At the ankle of a prosthetic leg this part joins the foot to the shin tube and serves as the load cell, with 1,470 N along the leg and 169 N m of toe moment. Taking the centre of the foot's 25 mm radius dome as datum, it seats on that dome and is locked by four M8 set screws against a pyramid 16 mm square whose top is at 33.9 mm; the tube, 34 mm outside and 30 mm inside, begins at 45 mm and is held by a 4 mm cross pin at 75 mm. Four strain gauges and a round board of 26.8 mm go inside and must stay dry although water reaches the dome and the inside of the tube. A rubber bung from 68 to 72 mm, sealed round the board's lead, closes the bore above them. The yearly number is 1,000.

Set screws and dome press hard on small areas, so the part is 420 stainless, turned from both ends and hardened. The screws sit in a band 42 mm across and are inclined 14° to meet the pyramid's flanks squarely.

A 2 mm web at 36 mm, just over the pyramid, is left solid and keeps the dome's water from the gauges; the bung keeps out the tube's. Above it the wall is 34 mm outside and 25 mm inside. There 169 N m gives 62 MPa outside and 46 MPa on the inner face, a strain of about 0.02% for the gauges to read, below the tube's end, where this wall carries the whole load.

The spigot is ground to 30.05 mm and pressed 55 mm into the tube. If it carried the moment alone, it would see 122 MPa at its root and 182 MPa just above the ledge at 56 mm, where the bore opens from 25 to 27 mm and leaves a wall of 1.5 mm; hardened 420 yields only at over 1,000 MPa. The ledge holds the board. The pin's hole goes through the side.

The model, in CadQuery:

```python
"""Sensor end."""

import math
import cadquery as cq

QUARTERS = (0, 90, 180, 270)
IN = (0, -1, 0)
LEAD = 0.4  # lead-in chamfer
ROOT_R = 0.5  # inside corners of hardened and moulded pieces
DRILL_POINT = 0.3  # length of a drill's point, in diameters

DOME_R = 25
DOME_FLAT_R = 10
PYRAMID_TOP = 16
PYRAMID_H = 11
PYRAMID_LAND = 1.5
FLANK = math.radians(14)
PYRAMID_Z = math.sqrt(DOME_R**2 - DOME_FLAT_R**2)
PYRAMID_NECK = PYRAMID_TOP / 2 - (PYRAMID_H - PYRAMID_LAND) * math.tan(FLANK)
RECEIVER_R, RECEIVER_BORE_R, SEAT_R, RECEIVER_BAND = 21, 12.8, 16, (23, 30.5)
SEAT_Z = math.sqrt(DOME_R**2 - SEAT_R**2)
ALIGN_SCREW_D, ALIGN_DRILL_D = 8, 6.8
ALIGN_SCREW_L = 14
ALIGN_TIP_H = 6.4
ALIGN_TIP = cq.Vector(PYRAMID_NECK + ALIGN_TIP_H * math.tan(FLANK), 0, PYRAMID_Z + ALIGN_TIP_H)
ALIGN_WAY = cq.Vector(math.cos(FLANK), 0, -math.sin(FLANK))
TUBE_D = 34
TUBE_BORE = 30
COLLAR_Z = 45
SENSOR_WEB = (36, 38)
SENSOR_BORE = 25
SENSOR_LEDGE = 56
SENSOR_MOUTH = 27
SPIGOT_TOP, SPIGOT_FIT = 100, TUBE_BORE + 0.05  # the tube is warmed to 120 C and pressed on over 1.8 diameters, and then pinned
TUBE_PIN_D, TUBE_PIN_L, TUBE_PIN_Z = 4, 6, 75  # at the side, where walking bends the tube least


def turned(profile):
    """Revolves corners (radius, z) about z."""
    return cq.Workplane("XZ").polyline(profile).close().revolve(360, (0, 0, 0), (0, 1, 0))


def bored(at, along, d, depth, tap=0, thread=0):
    """What a hole takes out."""
    r = d / 2
    wall = [(tap / 2, 0), (tap / 2, thread), (r, thread)] if tap else [(r, 0)]
    hole = turned([(0, 0), *wall, (r, depth), (0, depth + DRILL_POINT * d)])
    place = cq.Plane(origin=at, normal=along)
    return cq.Workplane(obj=hole.val().moved(place.location))


spigot, mouth, bore = SPIGOT_FIT / 2, SENSOR_MOUTH / 2, SENSOR_BORE / 2
body = turned([
    (RECEIVER_BORE_R, SEAT_Z),
    (SEAT_R + 1, SEAT_Z),
    (RECEIVER_R, RECEIVER_BAND[0]),
    (RECEIVER_R, RECEIVER_BAND[1]),
    (TUBE_D / 2, RECEIVER_BAND[1] + 5),
    (TUBE_D / 2, COLLAR_Z),
    (spigot, COLLAR_Z),
    (spigot, SPIGOT_TOP - 2),
    (spigot - LEAD, SPIGOT_TOP),
    (mouth + LEAD, SPIGOT_TOP),
    (mouth, SPIGOT_TOP - LEAD),
    (mouth, SENSOR_LEDGE),
    (bore, SENSOR_LEDGE),
    (bore, SENSOR_WEB[1]),
    (0, SENSOR_WEB[1]),
    (0, SENSOR_WEB[0]),
    (RECEIVER_BORE_R, SENSOR_WEB[0]),
])

# inside corners at the collar and on both sides of the web
body = (
    body.edges("%CIRCLE")
    .filter(lambda e: e.radius() < TUBE_D / 2 - 1 and round(e.Center().z, 3) in (*SENSOR_WEB, COLLAR_Z))
    .fillet(ROOT_R)
)

body = body.cut(cq.Workplane("XY").sphere(DOME_R))

align_hole = bored(ALIGN_TIP + ALIGN_WAY * (ALIGN_SCREW_L + 2), ALIGN_WAY * -1, ALIGN_DRILL_D, 16.5, ALIGN_SCREW_D, 15.5)
for a in QUARTERS:
    body = body.cut(align_hole.rotate((0, 0, 0), (0, 0, 1), a))

result = body.cut(bored((0, TUBE_D / 2, TUBE_PIN_Z), IN, TUBE_PIN_D + 0.1, TUBE_PIN_L))
```
